The swashplate of a model helicopter tilts on a ball fixed to the mast. Heights are from the ball's centre.

- Mast: 7.00 mm, hardened, passing right through. A slot along one side, 1.6 mm wide and 1.7 mm deep, holds the wire that sets the blades' pitch; the wire must slide freely. The part turns with it and must be removable.
- Swashplate: aluminium socket, 13.06 mm across, seated on the upper half of the ball. Below the centre its bore runs straight down to -3.5 mm. It tilts up to 15.5° any way.
- A spring holds the socket down with about 26 N.
- Below: a ball bearing whose top face lies at -11 mm. Touch only its inner ring, up to 10 mm across. In a hard landing the rotor presses down here with about 60 N.
- Oil mist and grit; no regular greasing.
- 1,000 pieces a year.

Ball and bearing collar must share one axis, so both are turned in one piece. Brass slides well on the aluminium socket and cuts cleanly.

The ball is 13 mm across and is cut off 4.6 mm above its centre. That leaves a rim of about 1 mm round the 7.05 mm bore.

Tilt decides the waist. At 15.5° the socket's lower edge swings in to 5.4 mm from the mast axis and down to -5.1 mm. The neck is therefore 9.6 mm across, and the collar starts at -6 mm; both stay about half a millimetre clear.

The collar is 13 mm across and 5 mm high, enough for an M3 set screw with 3 mm of thread. Fit the part with this screw a quarter turn from the mast's slot: there it bears on solid steel, while over the slot it could jam the wire. A 1.5 mm chamfer brings its foot down to 10 mm, so it stands on the inner ring alone.

CAD program (FreeCAD, mm):

```python
"""Pivot ball. The swashplate tilts on it; its collar carries the mast on the upper bearing."""

import FreeCAD as App
import Part
from FreeCAD import Vector

M3 = 3
SLIP = 0.05  # a bore on stock rod is so much larger
FRAME_TOP = 278
RING_LAND = {5: 7, 7: 10}  # a shoulder of this diameter touches only the inner ring on such a shaft
MAST_D = 7
MAST_BLOCK_ZS = (240, FRAME_TOP)
SWASH_Z = 289
PIVOT_D, PIVOT_TOP, PIVOT_NECK = 13, 4.6, 9.6
PIVOT_COLLAR_D, PIVOT_COLLAR_H, PIVOT_SCREW = 13, 5, 8.2
X = Vector(1, 0, 0)
Z = Vector(0, 0, 1)


def turned(*profile):
    """Revolves a profile of (diameter, level) about the Z axis."""
    points = [Vector(d / 2, 0, z) for d, z in profile]
    return Part.Face(Part.makePolygon(points + points[:1])).revolve(Vector(0, 0, 0), Z, 360)


def hole(shape, d, start, direction, depth):
    return shape.cut(Part.makeCylinder(d / 2, depth, start, direction))


MAST_BORE = MAST_D + SLIP

foot = MAST_BLOCK_ZS[1] - SWASH_Z
chamfer = (PIVOT_COLLAR_D - RING_LAND[MAST_D]) / 2

ball = Part.makeSphere(PIVOT_D / 2)
ball = ball.cut(Part.makeBox(2 * PIVOT_D, 2 * PIVOT_D, PIVOT_D, Vector(-PIVOT_D, -PIVOT_D, PIVOT_TOP)))
collar = turned(
    (0, foot),
    (PIVOT_COLLAR_D - 2 * chamfer, foot),
    (PIVOT_COLLAR_D, foot + chamfer),
    (PIVOT_COLLAR_D, foot + PIVOT_COLLAR_H),
    (PIVOT_NECK, foot + PIVOT_COLLAR_H),
    (PIVOT_NECK, 0),
    (0, 0),
)
part = ball.fuse(collar).removeSplitter()
part = hole(part, MAST_BORE, Vector(0, 0, foot), Z, PIVOT_D - foot)
part = hole(part, M3, Vector(0, 0, -PIVOT_SCREW), X, PIVOT_COLLAR_D)

result = part
Part.show(result)
```
